Nose pads on eyeglasses hang from a small holder, in which they must tilt at least 5 degrees each way to settle on the nose. This is the left one. From the pad screw's axis, the stock pad's lug is 0.7 mm thick and 2.2 mm wide, round-ended, with a 1.3 mm hole; the pad's back begins 2.2 mm toward the nose. The screw is M1.2 x 0.25, 3 mm long under a 1.8 mm head, and comes from the wearer's side. It has to be tight without clamping the lug. A 0.9 mm wire arm arrives from above, leaning 15 degrees away from the nose, 1.25 mm ahead of the lug's mid-plane. Loads are small: half of the frame's 18 g, and the fitter's pliers. Sweat is constant. 20,000 a year, with as many mirrored.

Tilt comes from play. The pocket is 0.8 mm high and 2.6 wide round the lug, and its mouth lies 1.6 mm from the screw; there the lug touches after 6.8 degrees. The mouth also stays 0.6 mm short of the pad's back.

The screw passes freely through the 0.7 mm rear wall and threads into the front one, so it tightens on the box while the lug stays loose. The front wall is 1.7 mm thick, with a 0.25 mm boss round the hole, because it holds both the thread, over five turns, and the arm's socket. The socket is 1.0 mm across and 0.6 deep, which leaves 0.6 mm of metal between it and the screw.

It is metal injection moulded in stainless 316, with a pocket that draws straight out. The blank is symmetrical, so one moulding serves both sides, and only the drilled socket makes it left or right.

The part in FreeCAD (millimetres):

```python
"""Left pad box, about the pad screw's axis at the lug's mid-plane: x to the nose, y down the pad, z to the front."""

import FreeCAD as App
import Part
from FreeCAD import Vector

M12 = dict(d=1.2, pitch=0.25, clear=1.3, head=1.8, high=0.7, slot=0.3)
BRAZE_GAP = 0.05
ARM_D = 0.9
ARM_ANGLE = 193
BOX_WIDTH, BOX_MOUTH, BOSS_D = 3.6, 1.6, 2.4
BOX_WALL, BOX_FRONT, BOX_POCKET, BOX_REAR, BOSS_HIGH = 0.5, 1.7, 0.8, 0.7, 0.25  # the screw enters from behind
SOCKET_D, SOCKET_DEPTH = ARM_D + 2 * BRAZE_GAP, 0.6  # takes the arm's end
PAD_LEAN = 28


def outline(radius, z):
    sides = Part.makePolygon([
        Vector(0, -radius, z),
        Vector(BOX_MOUTH, -radius, z),
        Vector(BOX_MOUTH, radius, z),
        Vector(0, radius, z),
    ])
    back = Part.Arc(Vector(0, radius, z), Vector(-radius, 0, z), Vector(0, -radius, z))
    return Part.Face(Part.Wire(sides.Edges + [back.toShape()]))


def pad_box_blank():
    body = outline(BOX_WIDTH / 2, -BOX_POCKET / 2 - BOX_REAR).extrude(Vector(0, 0, BOX_REAR + BOX_POCKET + BOX_FRONT))
    boss = Part.makeCylinder(BOSS_D / 2, BOSS_HIGH, Vector(0, 0, BOX_POCKET / 2 + BOX_FRONT))
    rim = max(boss.Edges, key=lambda edge: edge.CenterOfMass.z)
    boss = boss.makeFillet(0.8 * BOSS_HIGH, [rim])
    pocket = outline(BOX_WIDTH / 2 - BOX_WALL, -BOX_POCKET / 2).extrude(Vector(0, 0, BOX_POCKET))
    return body.fuse(boss).cut(pocket)


hole = Part.makeCylinder(M12["d"] / 2, BOX_WIDTH)
clearance = Part.makeCylinder(M12["clear"] / 2, BOX_WIDTH, Vector(0, 0, -BOX_WIDTH))
socket = Part.makeCylinder(
    SOCKET_D / 2,
    BOX_WIDTH,
    Vector(0, SOCKET_DEPTH - BOX_WIDTH / 2, (BOX_POCKET + BOX_FRONT) / 2),
    Vector(0, -1, 0),
)
socket.rotate(Vector(0, 0, 0), Vector(0, 0, 1), ARM_ANGLE - 180 - PAD_LEAN)

result = pad_box_blank().cut(hole).cut(clearance).cut(socket)
Part.show(result)
```
